This part fixes a swinging camera arm over a cut-out in a model aeroplane's belly, up to 6 mm thick and at most 60 mm wide; 300 are needed a year. From a datum under the arm's hinge, x rearward, it holds a servo bracket by two tabs 5 mm wide and 4.8 thick at x = −5.5 and 18.5, y = −0.2, and a pivot cheek by two tabs 5 × 2.4 mm at x = 9 and 19, y = 22.6. The hinge lies 8 mm above its top face. The arm's side plates run at 18 to 20.4 mm either side of centre, land at x = 13 to 21.5 with about 5 N in all, and have noses that sweep a 10 mm radius as the arm rises 70°; nuts and screw heads on one of them fill 14.6 to 22 mm from centre. In the belly's thickness, the camera head turns within 23.8 mm of x = 54.5; it leaves upward and rearward. The servo can stall at 0.18 N m.

The head turns just below the plate and must rise out through its rear, so the plate is a fork, open at the back. Its gap is 51 mm wide and starts 25.5 mm ahead of the turning axis. A belly cut to the same outline leaves 1.7 mm round the head.

It is laser cut from 2.4 mm ABS. The tabs can be solvent-bonded into slots with 0.2 mm play, and 300 a year need no tool.

The noses reach 10 mm down from a hinge only 8 mm up, so two notches let them dip into the sheet's thickness. Each notch spans 13.5 to 23 mm from centre, at least 1 mm clear of the nuts and screw heads, and ends at x = 3.5, ahead of the landing places.

The fork's arms are 6.5 mm wide. They are slender alone, so M2 clearance holes at x = 63 tie their tips to the belly; two more at x = 6 hold the front. An 8 mm radius eases the fork's inner corners.

CAD program (build123d, mm):

```python
"""Base plate."""

from build123d import *

SHEET = 2.4  # 3/32 inch haircell ABS
PLAY = 0.2  # of a tab in its slot
BOND_TAB = 5  # tabs that are cemented into the base
CORNER = 1  # radius of plain corners
PAN_X = 54.5
HORN_FACE = 15.4  # above the servo's ears
PIVOT_FLOAT = 0.5
FLANGE_THICK = 0.5
PIVOT_GAP = FLANGE_THICK + PIVOT_FLOAT  # between the arm's side plate and the pivot cheek
ARM_HALF = 18  # to the inner faces of the side plates, which take the retract servo and its horn between them
BASE_FRONT, BASE_REAR, BASE_HALF, BASE_CORNER = -10.5, 67, 32, 7
FORK_HALF, FORK_CORNER = 25.5, 8
FORK_X = PAN_X - FORK_HALF  # the camera head turns freely in a belly up to 6 thick that is cut to the fork's outline
NOTCH_X, NOTCH_Y = 3.5, (ARM_HALF - 4.5, ARM_HALF + 5)  # the arm's noses dip through here
BELLY_HOLE, BELLY_X, BELLY_Y = 2.4, (6, 63), (BASE_HALF + FORK_HALF) / 2  # M2 clearance
BRACKET_TABS, BRACKET_PLIES = (-5.5, 18.5), 2  # two like plates, cemented face to face
BRACKET_Y = HORN_FACE - ARM_HALF  # the face under the retract servo's ears
POST_TABS = (9, 19)
POST_Y = ARM_HALF + SHEET + PIVOT_GAP


def rounded(corners):
    """A polygon through (x, y, radius) corners."""
    with BuildSketch() as shape:
        points = [c[:2] for c in corners]
        turning = sum(a[0] * b[1] - a[1] * b[0] for a, b in zip(points, points[1:] + points[:1]))
        Polygon(*(points if turning > 0 else points[::-1]), align=None)
        for x, y, radius in corners:
            if radius:
                fillet(shape.vertices().sort_by_distance((x, y, 0))[0], radius)
    return shape.sketch


def slot(width, plies=1):
    """The slot for a tab of that width, along x."""
    with BuildSketch() as shape:
        Rectangle(width + PLAY, plies * SHEET + PLAY)
    return shape.sketch


with BuildPart() as part:
    with BuildSketch():
        inner, outer = NOTCH_Y
        half = [(BASE_FRONT, inner, CORNER), (NOTCH_X, inner, CORNER), (NOTCH_X, outer, CORNER), (BASE_FRONT, outer, CORNER),
                (BASE_FRONT, BASE_HALF, BASE_CORNER), (BASE_REAR, BASE_HALF, CORNER), (BASE_REAR, FORK_HALF, CORNER),
                (FORK_X, FORK_HALF, FORK_CORNER)]
        add(rounded(half + [(x, -y, radius) for x, y, radius in reversed(half)]))
        with Locations(*[(x, BRACKET_Y + BRACKET_PLIES * SHEET / 2) for x in BRACKET_TABS]):
            add(slot(BOND_TAB, BRACKET_PLIES), mode=Mode.SUBTRACT)
        with Locations(*[(x, POST_Y + SHEET / 2) for x in POST_TABS]):
            add(slot(BOND_TAB), mode=Mode.SUBTRACT)
    extrude(amount=SHEET)
    with Locations(*[(x, side * BELLY_Y, SHEET) for x in BELLY_X for side in (-1, 1)]):
        Hole(BELLY_HOLE / 2)

result = part.part
```
